Operators load a machine beside its precision scale. A cover on the outer end of the scale's pedestal keeps hands and knocks away from the weigh cell behind it.

Origin: middle of the pedestal's front edge, on its top; x inward, z up.

- An upright bracket has its front face at x = 0, with M5 threads at y = ±75, z = 29 and 57.
- The pedestal and its front panel end at z = 0; the panel is 2 mm thick and lies outside x = 0.
- The weigh cell starts at x = 228, is 110 wide, and rises to z = 159. Its arm and screws reach z = 172. Nothing may touch them.
- The machine's round slide plate, with its guide ring, starts at x = 288 and fills z = 177 to 212. Knobs on the ring reach z = 232.
- Separate cheeks, 2 mm thick, close both sides. Overall width with them: 260.
- It must come off from the front.
- Quantity: 12 a year.

Front and top are one 2 mm DC01 sheet with a single bend, laser cut and folded. That leaves no seam on the side people see, and gives the cheeks two edges to be welded to.

The sheet is 256 wide, so two cheeks of 2 mm bring it to the pedestal's 260. The front wall's inner face lies on the bracket, and its outer face is then flush with the pedestal's front panel. It starts at z = 4, clear of that panel's edge.

The top is at z = 232, well above the cell's highest screws at 172. It runs inward over the cell to x = 278 and ends 10 mm short of the machine's slide plate. If it ended where the cell begins, at x = 228, the gap would be 60 mm, wide enough for a hand to reach the cell from above. The plate is round, so the gap grows to 28 mm at the cheeks, and the top's underside lies 18 mm above the guide ring. Measured aslant, the slot is thus 21 mm wide in the middle and about 33 mm at the cheeks. That keeps off a hand that slips or knocks, but fingers can still get in and touch the cell's highest screws, 40 mm below the ring's top, and near the cheeks a slim hand held flat may follow. The cheeks' designer is asked to make both cheeks 50 mm longer, so that they too end at x = 278. Four 5.5 mm holes let M5 screws in from the front. There are also two 22 mm holes at z = 198.

CAD program (CadQuery, mm):

```python
"""Scale cover. x runs outward from the axis of the machine's dial, z up from the floor: the brief's origin lies at x = 763, z = 868."""

import cadquery as cq

CLEAR = {3: 3.4, 4: 4.5, 5: 5.5, 6: 6.6, 8: 9, 10: 11, 12: 13.5, 16: 17.5}  # ISO 273 medium
SHEET, BEND_R = 2, 2  # panels, and the inside radius of their bends

PEDESTAL_X = (427, 763)
PEDESTAL_Y = 130
PEDESTAL_Z = (80, 868)
HEAD_X, HEAD_TOP = 485, 1100  # the top ends 10 short of the slide plate, to keep knocks off the weigh cell; fingers can still get in
HEAD_SCREWS = [(y, z) for y in (-75, 75) for z in (897, 925)]

front = PEDESTAL_X[1] + SHEET
bend = BEND_R + SHEET  # outside radius
cover = (
    cq.Workplane("XZ")
    .moveTo(front, PEDESTAL_Z[1] + 4)
    .lineTo(front, HEAD_TOP - bend)
    .tangentArcPoint((-bend, bend))
    .lineTo(HEAD_X, HEAD_TOP)
    .lineTo(HEAD_X, HEAD_TOP - SHEET)
    .lineTo(front - bend, HEAD_TOP - SHEET)
    .tangentArcPoint((BEND_R, -BEND_R))
    .lineTo(front - SHEET, PEDESTAL_Z[1] + 4)
    .close()
    .extrude(PEDESTAL_Y - SHEET, both=True)
)

front_face = cq.Workplane("YZ", origin=(PEDESTAL_X[1], 0, 0))
cover = cover.cut(front_face.pushPoints(HEAD_SCREWS).circle(CLEAR[5] / 2).extrude(SHEET))
cover = cover.cut(front_face.pushPoints([(-21, 1066), (21, 1066)]).circle(22 / 2).extrude(SHEET))

result = cover
```
